A sprung arm presses an idler pulley against a mower's drive belt. The arm swings about an upright pin and needs a bearing carrier that keeps it from tilting. Heights are from the deck's face.

- Pin: 16 mm shoulder, standing on a 2.5 mm washer. Its head bears at 71.5.
- Two bronze bushes, 16 × 20 × 12, are pressed into the carrier. Each stands 1 mm proud and takes the thrust. Leave about 1 mm of end play in all.
- The arm is a 10 mm steel plate, from 60 to 70 high, and turns with the carrier.
- The belt pushes the idler with 360 N at 30 high, 35 mm below the arm's middle. A spring pulls the arm the other way with 400 N, at 65 high.
- The arm swings 17 degrees in all, in dust and vibration.
- 300 a year.

The belt pushes well below the arm, so the carrier has to resist 360 N × 0.035 m = 12.6 N m of tilt. Distance between the bushes does that best, and the pin offers 69 mm. A hub 66 mm long, with its bushes 1 mm proud at each end, fills 68 and leaves the 1 mm of play.

The bushes' middles are then 56 mm apart, and the lower one carries 360 × 35 / 56 = 225 N. The upper one is level with the spring and carries at most its 400 N, or 2.1 MPa on the bore. A hub as short as the arm's plate could not hold two bushes at all.

The outside is 32 mm, which leaves a 6 mm wall round the 20 mm bore for the weld. S235 round bar is sawn to length and welded into the arm with its top flush. Only then is it drilled and reamed, so that welding cannot pull the bores out of line.

CAD program (OpenSCAD, mm):

```openscad
// Arm hub. Its lower end is at z = 0, which is 4 mm above the deck's face.

$fn = 96;

arm_hub = [32, 66];     // outside diameter, width
bush = [16, 20, 12];    // bore, outside diameter, length
eps = 0.01;

module ring(bore, outside, width) {
    difference() {
        cylinder(d = outside, h = width);
        translate([0, 0, -eps])
            cylinder(d = bore, h = width + 2 * eps);
    }
}

module make_arm_hub() {
    ring(bush[1], arm_hub[0], arm_hub[1]);
}

make_arm_hub();
```
